Between the lid of a spray gun's cup and the gun's paint inlet there is a swivel joint. You are to design its inner piece, through which the paint flows. Heights are from the top of the lid's post, in mm.

The post has a socket 11 wide and 6 deep, and below that an M10 x 1 thread 14 deep. A union nut must turn freely on your piece and be held by it: its lip is 2 thick with an 11.2 bore, and inside it is 15.3 wide. The nut pulls your piece against the inlet above, which has a 60 degree internal cone, 13 wide at its mouth, at height 12.5.

A full cup, about 20 N, hangs from this joint, and a 1 m fall bends it very hard. Paint and thinner run through. 20,000 are needed a year.

The fall decides this one. A bare M10 thread at the joint would bend at its 8.6 mm root, with a section modulus of only 54 mm3. Instead the full neck, 10.95 mm, continues 6 mm down into the post's socket, and the bending meets 122 mm3. By estimate the worst fall may still bend it slightly, so a drop test has to follow.

It is turned from brass bar and nickel plated. The neck is 7.5 mm high, which leaves the nut's 2 mm lip room to slide and turn. Above it a 14.5 mm head holds the nut captive and fits inside its thread. The head ends in a 60 degree cone that seals metal to metal in the inlet.

The round head has no flats for a spanner, and none would fit inside the nut. So the paint bore is itself a 5 mm hexagon, broached right through, and takes a key from above.

CAD program (FreeCAD, mm):

```python
"""Swivel stem."""

from math import cos, radians, sin, tan

import FreeCAD as App
import Part
from FreeCAD import Vector

M10_D, M10_PITCH = 10, 1
PLAY = 0.05

NIPPLE_MOUTH = 13
STEM_NECK = 7.5
STEM_MOUTH = 12.5
STEM_KEY = 5
STEM_SOCKET_D, STEM_SOCKET_DEPTH = 11, 6  # the stem's full neck sits so deep in the post and keeps bending from its thread
STEM_NECK_D, STEM_FOOT = STEM_SOCKET_D - PLAY, -STEM_SOCKET_DEPTH

# an outside thread, with a chamfer at its tip and a relief at its shoulder
root = round(M10_D - 1.4 * M10_PITCH, 1)
tip = STEM_FOOT - 12.5
start, end = tip + (M10_D - root) / 2, STEM_FOOT - 1.5

# corners (d, z)
outline = [
    (0, tip),
    (root, tip),
    (M10_D, start),
    (M10_D, end),
    (root, end),
    (root, STEM_FOOT),
    (STEM_NECK_D, STEM_FOOT),
    (STEM_NECK_D, STEM_NECK),
    (14.5, STEM_NECK),
    *[(d, STEM_MOUTH + (NIPPLE_MOUTH - d) / 2 / tan(radians(30))) for d in (14.5, 9.5)],
]
outline.append((0, outline[-1][1]))

profile = Part.makePolygon([Vector(d / 2, 0, z) for d, z in outline + outline[:1]])
stem = Part.Face(profile).revolve(Vector(0, 0, 0), Vector(0, 0, 1), 360)

# takes a hexagon key
key_r = STEM_KEY / cos(radians(30)) / 2
corners = [Vector(key_r * cos(radians(a)), key_r * sin(radians(a)), -20) for a in range(0, 360, 60)]
key = Part.Face(Part.makePolygon(corners + corners[:1])).extrude(Vector(0, 0, 40))

result = stem.cut(key)
Part.show(result)
```
